A 14 mm torch hose and an 11 mm wire bundle pass through the hollow roll reducer of a welding robot's forearm. The reducer's input turns round them at up to 2,900 rpm, so they need a tube that turns with the forearm instead (±150°, up to 340°/s).

Take z = 0 at the reducer's output face, positive into the reducer. The bore is 46 all through: the output part up to z = 30, then the fast input up to 84. Four M4 threads lie in the output face on a 59 circle. In front of that face the forearm leaves a 74 mm hole. At the far end a 45 × 55 × 7 lip seal in the fixed housing, from z = 100 to 107, keeps the gear grease in. The housing wall ends at 107, and the tube may stand out 5 beyond it. Number needed: 400 a year.

There is little room in the radius. The seal sets the outside at 45, half a millimetre clear of the fast input all round. A 2.5 mm wall then leaves a 40 bore for cables of 14 and 11.

I turn it from C45, which gives the lip a steel track without a hard coating, and blacken it. A flange 70 across and 4 thick sits on the output face inside the forearm's 74 hole, with four screws. Behind it a 45.96 pilot, 12 long, centres the tube in the slow part of the bore, so the gap to the input stays even. The gear grease can creep along that gap to this end too, so the flange goes on with liquid gasket.

The tube ends at z = 109, just past the seal and the housing wall. Both ends of the bore are chamfered 0.8, as the cables twist across them.

The tube enters the seal from the grease side, against the lip. A 45 seal asks for a lead-in down to about 41.5, but the 0.8 chamfer outside the tube's end comes down only to 43.4, and the wall has no room for more. So I have the tube go in with a smooth tapered plug in its end, 41 at the nose and 45 at the rim, which is hollowed to sit over that chamfer and leave no notch for the lip. The plug is drawn out at the back afterwards, and serves again for the next tube. Without it the lip may fold or be cut.

The part in CadQuery (millimetres):

```python
"""Roll guard tube."""

import cadquery as cq

SLIP = 0.04
CLEARANCE = {4: 4.5}  # ISO 273 holes

ROLL_WAVE_BORE = 46  # size 40, hollow

ROLL_TUBE = 45
ROLL_TUBE_SCREWS = 59

lead = 0.8
flange = 70 / 2
spigot = (ROLL_WAVE_BORE - SLIP) / 2
tube = ROLL_TUBE / 2
bore = 40 / 2
step = (spigot - tube) / 2  # the lead-in chamfer at the end of the spigot

profile = [
    (flange - lead, -4),
    (flange, -4 + lead),
    (flange, -lead),
    (flange - lead, 0),
    (spigot, 0),
    (spigot, 12 - step),
    (spigot - step, 12),
    (tube, 12),
    (tube, 109 - lead),
    (tube - lead, 109),
    (bore + lead, 109),
    (bore, 109 - lead),
    (bore, -4 + lead),
    (bore + lead, -4),
]

# fitted on liquid gasket, with a tapered plug in its far end to open the seal's lip
ROLL_GUARD = (
    cq.Workplane("XZ")
    .polyline(profile)
    .close()
    .revolve(360, (0, 0), (0, 1))
    .faces("<Z")
    .workplane(origin=(0, 0, -4))
    .polarArray(ROLL_TUBE_SCREWS / 2, 45, 360, 4)
    .hole(CLEARANCE[4], 5)
)

result = ROLL_GUARD
```
